Outer wall of a round toy robot. Heights are from the ground, angles from +x, the face at −y; mm.

It stands on a chassis disc of radius 33.9, top at 4.6, underside at 2.8, with two rim notches 1.4 wide and 1.3 deep at 120° and 233°. A cover lands on it at 38.7, flush at radius 34.15; the cover's lip, radius 32.35, or 32.6 over six small ribs at 30°, 90° and so on, enters by 1.8. At 62° the lip is open for 14.4, and a tongue 7.4 wide hangs from the cover down to 35.4, over the button. Inside lies a circuit board of radius 30, from 31.0 to 32.2. Wheels reach radius 32.6 at height 15.

In the face, height 20.7: lenses Ø9.2 at x ±12.9, a slot lens 9.0 by 1.2 between. At the back: a plug body 12.35 by 6.5, height 33.8, and charge lamps at x −11.4, height 32.6.

At 62° sits a push button, 7 by 4, height 33.2, with wings 10.4 wide, their backs 31.2 from the axis. It moves in 1.0; then the drum stops a 50 N jab. Moulds allow two side slides. Yearly need: 60,000.

Two side slides are allowed, and the face and the back windows use both. The button's opening is therefore a notch open to the upper rim, formed in the direction of draw, and the button drops in from above.

The part is injection moulded in ABS with a 1.5 mm wall. The outside narrows from 70 to 68.3 mm, which also serves as draft.

The wall alone would overlap the chassis by only 0.44 mm. Two inner ribs, at 45° and 315°, widen that seat to 1.1 mm. Two more, at 120° and 233°, run on down as keys into the chassis's notches and so rest on nothing: the −x half has the 0.44 mm alone, of which 0.29 mm still bears when the drum sits 0.15 mm to one side. The keys' uneven spacing lets the drum go on one way only.

Two hooks, 10.7 mm high, stand behind the button's wings. They run from the rim down to 28.0, and draft thins them from 1.5 mm to 1.28 mm at their lower ends. Hooks that stopped above the circuit board, at 32.6, would take the push, at height 33.2, only 0.6 mm above their lower ends. It would bear on about 3 × 0.6 = 1.8 mm of each and spread to some 3.4 mm in the web, which is 1.37 mm thick there. With 25 N each, the web would reach 25 × 1.6 × 6/(3.4 × 1.37²) + 25/(3.4 × 1.37) = 43 MPa; ABS yields at about 40. A jab at the button's edge loads one hook almost alone, which would nearly double that.

The hooks therefore pass through the circuit board's edge. The board's designer is asked for two notches there, from 3.5 to 7.3 mm to each side of the button's middle and, measured along the button's travel, in to 28.3 mm from the axis; they clear the hooks by nearly 0.5 mm. The button's designer is asked to lengthen the wings, which reach from 38.4 down to 30.4, to 28.0 too. Both must agree before the part is made: without the notches, the hooks would land on the board and hold the drum 4.2 mm too high. With both changes, the push comes at the middle of a bearing 10.4 mm high. The hooks bear 4.55 mm to each side of the button's middle, so a jab at its edge, 3.5 mm out, puts 50 × (4.55 + 3.5)/9.1 = 44 N on one of them, and the web reaches, at its thin lower end, 44 × 1.6 × 6/(10.4 × 1.28²) + 44/(10.4 × 1.28) = 28 MPa. With hooks and wings that end at 30.4, it would reach about 65 MPa, past yield. The jab at the button's edge still needs a test.

CAD program (build123d, mm):

```python
"""Drum shell."""

import math
from build123d import *

DRAFT = 0.6
LEAD_IN = 0.3
PLAY = 0.1  # a side, where mouldings locate each other
FOOT_R, FOOT_Z = 35.0, 2.8
SEAM_Z = 38.7
DOME_R, BAND_Z = 34.1, 41.3
WALL = 1.5
REBATE_R, KEY_W, KEY_ANGLES = 34.05, 1.2, (120, 233)
SEAT_RIB_R, SEAT_RIB_ANGLES = 32.8, (45, 315)
FACE_Z = 20.7
EYE_D, EYE_X = 9.4, 12.9
MOUTH_W, MOUTH_H = 9.2, 1.4
FLOOR_T = 1.8
FLOOR_Z = FOOT_Z + FLOOR_T
BOARD_R, BOARD_T, BOARD_Z = 30.0, 1.2, 31.0
BOARD_TOP = BOARD_Z + BOARD_T
USB_H = 3.26
USB_Z = BOARD_TOP + USB_H / 2
USB_PLUG_W, USB_PLUG_H, USB_PLUG_R = 12.9, 6.9, 0.5  # passes a USB Type-C overmould, 12.35 x 6.5
LAMP_X, LAMP_Z, LAMP_W, LAMP_H = -11.4, BOARD_TOP + 0.4, 4.4, 1.2
BUTTON_TURN, BUTTON_Z, BUTTON_W, BUTTON_H, BUTTON_R = -28, 33.2, 7.0, 4.0, 0.8
BUTTON_PLAY = 0.2
BUTTON_TRAVEL = 1.0
WING_W = 10.4
WING_Y = 31.2
STOP_T, STOP_LAP, STOP_Z = 1.5, 1.3, 28.0  # as far below the button's middle as its wings reach above it
STOP_X = WING_W / 2 + 2 * PLAY + STOP_T
BUTTON_PLACE = Rot(0, 0, BUTTON_TURN)


def lean(height):
    """How far a drafted wall leans over that height."""
    return height * math.tan(math.radians(DRAFT))


def drum_r(z):
    return FOOT_R + (DOME_R - FOOT_R) * (z - FOOT_Z) / (BAND_Z - FOOT_Z)


def section(*corners):
    """A half section from (radius, height) corners, to revolve about Z."""
    with BuildSketch(Plane.XZ) as sketch:
        Polygon(*corners, align=None)
    return sketch.sketch


def window(x, z, width, height, way, corner=None):
    """A round, oblong or round-cornered bar along Y through the drum's front (way -1) or back (way 1)."""
    with BuildPart() as bar:
        with BuildSketch(Plane.XZ.offset(-way * (FOOT_R - 12))):
            with Locations((x, z)):
                if corner:
                    RectangleRounded(width, height, corner)
                elif width == height:
                    Circle(width / 2)
                else:
                    SlotOverall(width, height)
        extrude(amount=-way * 18)
    return bar.part


def face_windows():
    return [window(EYE_X, FACE_Z, EYE_D, EYE_D, -1), window(-EYE_X, FACE_Z, EYE_D, EYE_D, -1), window(0, FACE_Z, MOUTH_W, MOUTH_H, -1)]


def back_windows():
    """The plug's overmould passes right through the wall to the charging socket; the charge lamps show through a slot beside it"""
    return [window(0, USB_Z, USB_PLUG_W, USB_PLUG_H, 1, USB_PLUG_R), window(LAMP_X, LAMP_Z, LAMP_W, LAMP_H, 1)]


def button_notch():
    """Open to the drum's rim, so that the button drops in from above"""
    half, bottom = BUTTON_W / 2 + BUTTON_PLAY, BUTTON_Z - BUTTON_H / 2 - BUTTON_PLAY
    mouth = half + lean(SEAM_Z - bottom)
    with BuildPart() as notch:
        with BuildSketch(Plane.XZ.offset(-WING_Y)) as outline:
            Polygon((0, bottom), (half, bottom), (mouth, SEAM_Z - LEAD_IN), (mouth + 2 * LEAD_IN, SEAM_Z + LEAD_IN), (0, SEAM_Z + LEAD_IN), align=None)
            mirror(about=Plane.YZ)
            fillet(outline.vertices().group_by(Axis.Y)[0], BUTTON_R + BUTTON_PLAY)
        extrude(amount=WING_Y - FOOT_R)
    return BUTTON_PLACE * notch.part


def button_stops():
    """Two hooks behind the button's wings: they keep it in, and take the finger's push once it is home. They need notches in the circuit board's edge"""
    face, web = WING_Y - BUTTON_TRAVEL, STOP_X - STOP_T
    toe, root = WING_W / 2 - STOP_LAP, drum_r(SEAM_Z) - WALL
    with BuildPart() as hooks:
        with BuildSketch(Plane.XY.offset(SEAM_Z)):
            Polygon((toe, face - STOP_T), (STOP_X, face - STOP_T), (STOP_X, root), (web, root), (web, face), (toe, face), align=None)
            mirror(about=Plane.YZ)
        extrude(amount=SEAM_Z - STOP_Z, dir=(0, 0, -1), taper=DRAFT)
    return BUTTON_PLACE * hooks.part


def seat_ribs():
    """Four ribs inside the drum: two widen its seat on the chassis to 1.1, two carry the keys; they thicken upward, for draft"""
    height = SEAM_Z - FLOOR_Z
    crest = SEAT_RIB_R - lean(height)
    with BuildPart() as ribs:
        for angle in SEAT_RIB_ANGLES + KEY_ANGLES:
            with BuildSketch(Plane.YZ.rotated((0, 0, angle)).offset(BOARD_R)):
                with Locations((0, FLOOR_Z)):
                    Trapezoid(KEY_W + 2 * lean(height), height, 90 - DRAFT, rotation=180, align=(Align.CENTER, Align.MAX))
            extrude(amount=FOOT_R - BOARD_R)
        revolve(section((SEAT_RIB_R, FLOOR_Z), (drum_r(FLOOR_Z) - WALL / 2, FLOOR_Z), (drum_r(SEAM_Z) - WALL / 2, SEAM_Z),
                        (crest + LEAD_IN, SEAM_Z), (crest, SEAM_Z - LEAD_IN)), Axis.Z, mode=Mode.INTERSECT)
    return ribs.part


with BuildPart() as shell:
    revolve(section((REBATE_R + LEAD_IN, FOOT_Z), (FOOT_R, FOOT_Z), (drum_r(SEAM_Z), SEAM_Z), (drum_r(SEAM_Z) - WALL, SEAM_Z),
                    (drum_r(FLOOR_Z) - WALL, FLOOR_Z), (REBATE_R, FLOOR_Z), (REBATE_R, FOOT_Z + LEAD_IN)), Axis.Z)
    add(seat_ribs())
    # Two of them run on down as keys, 1.1 deep in the chassis's rim, and turn the face to the front
    half, tip = KEY_W / 2, FOOT_Z + LEAD_IN
    for angle in KEY_ANGLES:
        with BuildSketch(Plane.YZ.rotated((0, 0, angle)).offset(SEAT_RIB_R)):
            Polygon((half, FLOOR_Z), (-half, FLOOR_Z), (-half, tip + LEAD_IN), (LEAD_IN - half, tip), (half - LEAD_IN, tip), (half, tip + LEAD_IN), align=None)
        extrude(amount=REBATE_R + LEAD_IN - SEAT_RIB_R)
    add(button_stops())
    add([*face_windows(), *back_windows(), button_notch()], mode=Mode.SUBTRACT)

result = shell.part
```
